Close the rear of a servo motor and carry its rear bearing. Datum: the housing's end face, z positive into the motor, x right as seen from the motor's front, y up.

- Housing: bore 176 H7, 10 deep; M6 threads at (±78, ±57). It is 189 across flats. Its corner channels, with walls 64 from the middle, stay open.
- Bearing: sits in a steel sleeve 70.09 outside, from z = 2 to 24. A wave spring bears on the plane z = 2. The sleeve must stay cylindrical.
- Shaft: 28 diameter, passes through.
- Encoder housing: seats at z = -9, bore 78 H8, four M4 screws on an 89 circle at 0, 90, 180 and 270 degrees. A 2 mm O-ring on a 100 circle seals it. Its foot is 54 in radius, but four ribs reach 60 and the pad for its socket reaches 62.
- Encoder's arm: two M3 screws on a 69 circle at 30 and 210 degrees, face at z = -13.

Loads are 300 N radial and 205 N axial. It runs at up to 108 °C and seals to IP65. We need 3,000 a year.

One piece has to line up housing, bearing and encoder, so the fits are machined on a single A380 die casting. The loads are small. A wall of 4.2 to 4.5 mm with eight ribs carries them, inside a 9 mm rim whose ears reach the M6 screws and leave the channels free.

The spigot is 175.92 mm and 9 long, with an O-ring groove. The sleeve's seat is bored to 70, which gives 0.09 of interference. Aluminium outgrows steel by about 0.06 there at 108 °C, so some grip remains. Near the floor the casting is stiffer and would squeeze the sleeve to a cone. The seat is therefore relieved by 0.2 over its last 8 mm.

A 34 mm hole clears the shaft by 3 all round. Behind, a 77.92 pilot, 4 high, centres the encoder housing, and its end face with two bosses takes the arm. The O-ring's groove is 1.5 deep, so the 2 mm cord is squeezed by a quarter. Seen from behind, a round boss stands on the left of the back.

The seat for the encoder housing is faced only to a radius of 55.5, and the housing's ribs and pad overhang the cast skin beyond by up to 7. If that skin lay at the same z = -9 and came out 0.2 proud, it would hold the housing off its seat and cut the O-ring's squeeze from 0.5 to 0.3. From the faced ring to the rim the skin therefore lies 0.3 lower, at z = -8.7, which leaves 4.2 of wall. The rim itself stays at z = -9, where the M6 screws bear.

The part in FreeCAD (millimetres):

```python
"""Rear shield. Die-cast; z = 0 lies on the housing's end. Both edges of its rim are broken by 0.3 and drawn square"""

import math
import FreeCAD as App
import Part
from FreeCAD import Vector

FLANGE_T = 17
STOCK = 0.5  # left on castings for machining
HOUSING_W, HOUSING_L = 189, 421
CHANNEL_AT, CHANNEL_R = 64, 12  # round the mounting bolts: room for M12 cap screws on 20 mm washers to ISO 8738
TIE_AT = (57, 78)
TIE_THREAD = 6
SPIGOT_D = 176
SPIGOT_L = 9
SPIGOT_PLAY = 0.08
SPIGOT_GROOVE_D, SPIGOT_GROOVE_AT, SPIGOT_GROOVE_W = 172.8, 2.8, 2.7  # for a 2 mm cord
REAR = -FLANGE_T - HOUSING_L
REAR_BEARING, REAR_BEARING_AT = (30, 62, 16), -416  # 6206
SLEEVE_D = 70
SLEEVE_L = 22
SLEEVE_RELIEF_DEPTH, SLEEVE_RELIEF_L = 0.2, 8  # at the foot of the seat: the shield's stiff floor stands clear of the sleeve
SPRING_H = 4
SHIELD_T = 9
SHIELD_EAR_R = 6.5
SHIELD_DRAFT = 1.5
SHIELD_BOSS_AT, SHIELD_BOSS_D, SHIELD_BOSS_H = (70, 19), 28, 10
SHIELD_WALL, SHIELD_RIBS, SHIELD_HOLE_D, SHIELD_PAD_R = 4.5, 8, 34, 55.5
SHIELD_SKIN_DROP = 0.3  # from the faced seat to the rim: the cast skin stands clear of the encoder housing's ribs and pad
CAP_PILOT_D, CAP_PILOT_PLAY, CAP_PILOT_H, CAP_SCREW_PCD, CAP_SCREW_ANGLES = 78, 0.08, 4, 89, range(0, 360, 90)
CAP_GROOVE_D, CAP_GROOVE_W, CAP_GROOVE_DEPTH = 100, 2.8, 1.5
SLEEVE_FLOOR = REAR_BEARING_AT - REAR_BEARING[2] - SPRING_H - REAR
PAD_ANGLE = 120
ARM_PCD = 69
ARM_ANGLES = (PAD_ANGLE - 90, PAD_ANGLE + 90)
CAP_SCREW_DEPTH = 8.5
M3_DEPTH = 8.5
PITCH = {2.5: 0.45, 3: 0.5, 4: 0.7, 5: 0.8, 6: 1, 8: 1.25, 10: 1.5}
CLEARANCE = {3: 3.4, 4: 4.5, 5: 5.5, 6: 6.6}
ORIGIN, X_AXIS, Z_AXIS = Vector(0, 0, 0), Vector(1, 0, 0), Vector(0, 0, 1)


def polar(r, angle):
    return r * math.cos(math.radians(angle)), r * math.sin(math.radians(angle))


def on_circle(pcd, angles):
    return [polar(pcd / 2, a) for a in angles]


def square(pitch):
    return [(i * pitch / 2, j * pitch / 2) for i, j in ((1, 1), (-1, 1), (-1, -1), (1, -1))]


def tan(degrees):
    return math.tan(math.radians(degrees))


TIE_HOLES = [(i * a, j * b) for i, j in square(2) for a, b in (TIE_AT, TIE_AT[::-1])]
REAR_TIE_HOLES = TIE_HOLES[1::2]


def line(a, b):
    return Part.LineSegment(a, b).toShape()


def arc(a, b, c):
    return Part.Arc(a, b, c).toShape()


def unit(v):
    return v * (1 / v.Length)


def contour(points):
    """A polygon in the XZ plane; a third number rounds that corner."""
    corners = [Vector(p[0], 0, p[1]) for p in points]
    starts, ends, arcs = [], [], []
    for i, p in enumerate(points):
        corner = corners[i]
        start = end = corner
        if len(p) > 2 and p[2]:
            r = p[2]
            back = unit(corners[i - 1] - corner)
            ahead = unit(corners[(i + 1) % len(corners)] - corner)
            half = back.getAngle(ahead) / 2
            inward = unit(back + ahead)
            start = corner + back * (r / math.tan(half))
            end = corner + ahead * (r / math.tan(half))
            arcs.append(arc(start, corner + inward * (r / math.sin(half) - r), end))
        else:
            arcs.append(None)
        starts.append(start)
        ends.append(end)
    edges = []
    for i in range(len(points)):
        edges.append(line(ends[i - 1], starts[i]))
        if arcs[i]:
            edges.append(arcs[i])
    return Part.Face(Part.Wire(edges))


def turned(points):
    return contour(points).revolve(ORIGIN, Z_AXIS, 360)


def tap_drill(thread):
    return round(thread - PITCH[thread] + 0.01, 1)


def drill_depth(thread, depth):
    return depth + 3 * PITCH[thread]


def tapped(thread, depth):
    """A blind tapped hole down from z = 0, with the drill's point."""
    core, bottom = tap_drill(thread) / 2, drill_depth(thread, depth)
    return turned([(0, 0), (thread / 2, 0), (thread / 2, -depth), (core, -depth), (core, -bottom), (0, -bottom - core * tan(20))])


def cone(d, height, draft=2, edge=0):
    """A cast boss or core pin: d across at its free end, which lies at z = height; its root reaches 1 past z = 0."""
    root = -math.copysign(1, height)
    return turned([(0, root), (d / 2 + abs(height - root) * tan(draft), root), (d / 2, height, edge), (0, height)])


def spigot_section(face, way):
    """The turned spigot with its O-ring groove, from the face outward along way."""
    r, root = (SPIGOT_D - SPIGOT_PLAY) / 2, SPIGOT_GROOVE_D / 2
    steps = [(r, 0), (r, SPIGOT_GROOVE_AT), (root, SPIGOT_GROOVE_AT), (root, SPIGOT_GROOVE_AT + SPIGOT_GROOVE_W),
             (r, SPIGOT_GROOVE_AT + SPIGOT_GROOVE_W), (r, SPIGOT_L - 0.8), (r - 0.8, SPIGOT_L)]
    return [(x, face + way * z) for x, z in steps]


def shield_outline(z, inset):
    """The rim with its ears and the four corner channels that let a key reach the mounting bolts."""
    rim, ear_r, fillet_r = HOUSING_W / 2 - 0.3 - inset, SHIELD_EAR_R - inset, 3 + inset
    wall, middle, channel_r = CHANNEL_AT - inset, CHANNEL_AT + CHANNEL_R, CHANNEL_R + inset
    ear = Vector(*TIE_AT, 0)

    # the fillet between rim and ear touches both from outside
    reach = rim + fillet_r
    angle = math.atan2(ear.y, ear.x) + math.acos((ear.Length ** 2 + reach ** 2 - (ear_r + fillet_r) ** 2) / (2 * ear.Length * reach))
    centre = Vector(reach * math.cos(angle), reach * math.sin(angle), 0)
    to_fillet, diagonal = unit(centre - ear), unit(Vector(1, 1, 0))

    half = [
        centre * (rim / reach),
        centre - unit(unit(centre) + to_fillet) * fillet_r,
        ear + to_fillet * ear_r,
        ear + unit(to_fillet + diagonal) * ear_r,
        ear + diagonal * ear_r,
        Vector(wall, sum(TIE_AT) + ear_r * math.sqrt(2) - wall, 0),
        Vector(wall, middle, 0),
    ]
    quarter = [Vector(p.y, p.x, 0) for p in half]
    quarter.append(Vector(middle, middle, 0) - diagonal * channel_r)
    quarter += half[::-1]
    quarter += [Vector(0, rim, 0), Vector(-half[0].x, half[0].y, 0)]

    edges = []
    for i in range(4):
        turn = App.Rotation(Z_AXIS, 90 * i)
        p = [turn.multVec(q) + Vector(0, 0, z) for q in quarter]
        edges += [arc(*p[0:3]), arc(*p[2:5]), line(p[4], p[5]), line(p[5], p[6]), arc(*p[6:9]),
                  line(p[8], p[9]), line(p[9], p[10]), arc(*p[10:13]), arc(*p[12:15]), arc(*p[14:17])]
    return Part.Wire(edges)


def rib_outline(z, inset):
    x0, x1, y = 62 - 47 / 2 + inset, 62 + 47 / 2 - inset, 4.5 / 2 - inset
    return Part.makePolygon([Vector(x0, -y, z), Vector(x1, -y, z), Vector(x1, y, z), Vector(x0, y, z), Vector(x0, -y, z)])


def shield_casting():
    """As it leaves the die: parted at the rim's front face."""
    floor, hub, ring = SHIELD_WALL - SHIELD_T, SLEEVE_FLOOR + SLEEVE_L + STOCK, -SHIELD_T - CAP_PILOT_H - STOCK
    pad, skin, seat, pilot = -SHIELD_T - STOCK, SHIELD_SKIN_DROP - SHIELD_T, SLEEVE_D / 2 - STOCK, CAP_PILOT_D / 2 + STOCK
    rim = Part.makeLoft([shield_outline(STOCK, 0), shield_outline(-SHIELD_T, (SHIELD_T + STOCK) * tan(SHIELD_DRAFT))], True, True)
    rim = rim.cut(Part.makeCylinder(83.5, 4 * SHIELD_T, Vector(0, 0, -2 * SHIELD_T)))
    body = turned([(16.5, SLEEVE_FLOOR + STOCK), (seat - 0.6, SLEEVE_FLOOR + STOCK, 0.8), (seat + 0.2, hub), (40, hub), (41, floor, 1.5),
                   (82, floor, 1.5), (83, SPIGOT_L + STOCK), (SPIGOT_D / 2 + STOCK, SPIGOT_L + STOCK), (SPIGOT_D / 2 + STOCK + 0.3, STOCK),
                   (SPIGOT_D / 2, -SHIELD_T), (83.2, -SHIELD_T), (82.9, skin), (SHIELD_PAD_R - 0.1, skin), (SHIELD_PAD_R - 0.6, pad),
                   (pilot + 0.3, pad), (pilot, ring), (34.3, ring), (33.7, -3, 1.5), (16.2, -3)])
    casting = rim.fuse(body).removeSplitter()

    added = [cone(6.6, ring + 3).translated(Vector(x, y, -3)) for x, y in on_circle(ARM_PCD, ARM_ANGLES)]
    rib = Part.makeLoft([rib_outline(floor - 1, 0), rib_outline(floor + 8, 9 * tan(3))], True, True)
    added += [rib.rotated(ORIGIN, Z_AXIS, i * 360 / SHIELD_RIBS) for i in range(SHIELD_RIBS)]
    added += [cone(9.5, 10.5, edge=1).translated(Vector(x, y, floor)) for x, y in on_circle(CAP_SCREW_PCD, CAP_SCREW_ANGLES)]
    added.append(cone(SHIELD_BOSS_D, -SHIELD_BOSS_H, 5, 2).translated(Vector(*SHIELD_BOSS_AT, -SHIELD_T)))
    casting = casting.multiFuse(added).removeSplitter()
    return casting.cut(cone(SHIELD_BOSS_D - 2.5 * SHIELD_WALL, -SHIELD_BOSS_H, 3, 1).translated(Vector(*SHIELD_BOSS_AT, floor)))


SHIELD_SEAT = [(SLEEVE_D / 2 + 0.6, SLEEVE_FLOOR + SLEEVE_L), (SLEEVE_D / 2, SLEEVE_FLOOR + SLEEVE_L - 0.6), (SLEEVE_D / 2, SLEEVE_FLOOR), (15, SLEEVE_FLOOR)]
SHIELD_RELIEF = [(SLEEVE_D / 2, SLEEVE_FLOOR + SLEEVE_RELIEF_L), (SLEEVE_D / 2 + SLEEVE_RELIEF_DEPTH, SLEEVE_FLOOR + SLEEVE_RELIEF_L - SLEEVE_RELIEF_DEPTH / tan(15)),
                 (SLEEVE_D / 2 + SLEEVE_RELIEF_DEPTH, SLEEVE_FLOOR)]
SHIELD_PILOT = [((CAP_PILOT_D - CAP_PILOT_PLAY) / 2, -SHIELD_T), ((CAP_PILOT_D - CAP_PILOT_PLAY) / 2, 0.5 - SHIELD_T - CAP_PILOT_H),
                ((CAP_PILOT_D - CAP_PILOT_PLAY) / 2 - 0.5, -SHIELD_T - CAP_PILOT_H)]

ring = -SHIELD_T - CAP_PILOT_H
shield = shield_casting()
shield = shield.cut(turned([(130, 0), *spigot_section(0, 1), (80, SPIGOT_L), (80, SLEEVE_FLOOR + SLEEVE_L), *SHIELD_SEAT[:2], *SHIELD_RELIEF, SHIELD_SEAT[-1], (15, 40), (130, 40)]))
shield = shield.cut(turned([(SHIELD_PAD_R, -SHIELD_T), *SHIELD_PILOT, (25, ring), (25, -20), (SHIELD_PAD_R, -20)]))
shield = shield.cut(Part.makeCylinder(SHIELD_HOLE_D / 2, 2 * SHIELD_T, Vector(0, 0, -SHIELD_T)))

groove = Part.makeCylinder((CAP_GROOVE_D + CAP_GROOVE_W) / 2, CAP_GROOVE_DEPTH, Vector(0, 0, -SHIELD_T))
groove = groove.cut(Part.makeCylinder((CAP_GROOVE_D - CAP_GROOVE_W) / 2, CAP_GROOVE_DEPTH, Vector(0, 0, -SHIELD_T)))
shield = shield.cut(groove)

for x, y in REAR_TIE_HOLES:
    shield = shield.cut(Part.makeCylinder(CLEARANCE[TIE_THREAD] / 2, 4 * SHIELD_T, Vector(x, y, -2 * SHIELD_T)))
for x, y in on_circle(CAP_SCREW_PCD, CAP_SCREW_ANGLES):
    shield = shield.cut(tapped(4, CAP_SCREW_DEPTH).rotated(ORIGIN, X_AXIS, 180).translated(Vector(x, y, -SHIELD_T)))
for x, y in on_circle(ARM_PCD, ARM_ANGLES):
    shield = shield.cut(tapped(3, M3_DEPTH).rotated(ORIGIN, X_AXIS, 180).translated(Vector(x, y, ring)))

result = shield.removeSplitter()
Part.show(result)
```
